A glass laser tube, 30 mm outside diameter, has to sit centred in the 38 mm bore of a ring magnet. Two identical supports carry it: one starts flush with the magnet's front end, the other 56 mm further in. The glass stays cylindrical until 68 mm from that end.

The tube weighs about 0.1 kg, and a 15 g shipping shock puts 7 N on each support. The glass runs at up to 80 °C and expands less than the magnet, so nothing hard may bridge the two. The tube goes in endwise with its supports already on it. Two insulated wires, each under 1.5 mm thick, run along the top of the glass from a temperature switch and must get past the front support.

We build 1,000 heads a year, so 2,000 supports.

Rubber that keeps its spring at 80 °C points to silicone, moulded as a ring in a two-part tool.

The ring fits the glass at 30 mm and is 38.9 mm outside. In the 38 mm bore its 4.45 mm wall is squeezed by 0.45 mm, about 10%. The squeeze is the same all round, which centres the tube, and it takes up small errors in glass and magnet. Silicone adhesive then fixes both faces.

Each ring is 10 mm long, so the rear one ends 66 mm in, 2 mm before the glass stops being cylindrical. Both outer edges have a 1 mm chamfer, more than the squeeze, so the ring enters the bore without catching, either way round.

An 8 mm gap at the top lets the wires through. It also gives the squeezed rubber somewhere to go.

The model, in CadQuery:

```python
"""Tube bed. A silicone ring, squeezed between glass and magnet, centres the tube; the temperature switch's wires pass through its gap. Z runs along the bore, and Y is up."""

import cadquery as cq

MAGNET_D = 51
MAGNET_BORE = 38
TUBE_D = 30
BED_LENGTH = 10
BED_GAP = 8
BED_SQUEEZE = 0.45
BED_CHAMFER = 1

gap = cq.Workplane("XY").box(BED_GAP, MAGNET_D, BED_LENGTH, centered=(True, False, False))

bed = (
    cq.Workplane("XY")
    .circle(MAGNET_BORE / 2 + BED_SQUEEZE)
    .extrude(BED_LENGTH)
    .edges("%CIRCLE")
    .chamfer(BED_CHAMFER)
    .faces(">Z")
    .workplane()
    .hole(TUBE_D)
    .cut(gap)
)

result = bed
```
